- Carries the two loudspeaker terminals of a radio as one plug, pulled out by hand when headphones are used.
- Datum: axis of the first terminal, on the underside. The second is 47.5 mm along.
- Each terminal has a 12 mm flange on top, then a knurled shank 6.08 mm across and 4 mm long, then an M5 thread that ends 8 mm below the flange. A split pin continues downwards.
- Each takes a thin M5 nut, 8 mm across flats and 2.5 mm high, tightened with a box spanner. The nut must land on the 7 mm rim of the socket below.
- Two headphone sockets of the same height stand 61.5 and 75.5 mm along, and must be covered while the loudspeaker is plugged in.
- Room: 20 mm to each side, 20 mm behind the first terminal, 90 mm ahead.
- 80 V at the terminals.
- 400 a year.

At 80 V, with fingers on it, the strip must insulate and hold two pressed shanks firmly. Phenolic laminate does this, and needs only reaming, counterboring and cutting out, all from the underside.

It is 8 mm thick, so the terminals' threads end level with the underside. Each hole is reamed to 6 mm for a 0.08 mm press on the knurl. A recess 13 mm across and 2.5 mm deep takes the thin nut and the spanner round it. The nut ends flush and sits on its socket, and 5.5 mm of laminate remains above it, more than the 4 mm shank needs.

A width of 18 mm leaves 2.5 mm beside the recesses. The length is 91.5 mm: 9 mm behind the first terminal and 82.5 mm ahead, enough to cover both headphone sockets. Their rims also support the long end when it is pressed. The 9 mm leaves 2.5 mm of laminate between the first recess and the end of the strip, as at the sides. With 7.5 mm there would be only 1 mm, which can chip in counterboring or in a fall.

The model, in CadQuery:

```python
"""Speaker strip.

The origin is the middle of the underside, not the first terminal:
that one is at y = 36.75, and the second at y = -10.75.
"""

import cadquery as cq

NUT_H = {3: 2.4, 4: 3.2, 5: 2.5, 8: 6.8}  # the M5 nut is a thin one
SHANK_D = {3: 4, 4: 5, 5: 6}
STRIP_X, STRIP_Y, STRIP_W, STRIP_L, STRIP_T = -105, -24.25, 18, 91.5, 8
SPEAKER = [(STRIP_X, 12.5), (STRIP_X, -35)]
STRIP_RECESS_D = 13

holes = [(0, y - STRIP_Y) for x, y in SPEAKER]

result = (
    cq.Workplane("XY")
    .box(STRIP_W, STRIP_L, STRIP_T, centered=(True, True, False))
    .pushPoints(holes)
    .circle(SHANK_D[5] / 2)
    .cutThruAll()
    .pushPoints(holes)
    .circle(STRIP_RECESS_D / 2)
    .cutBlind(NUT_H[5])
)
```
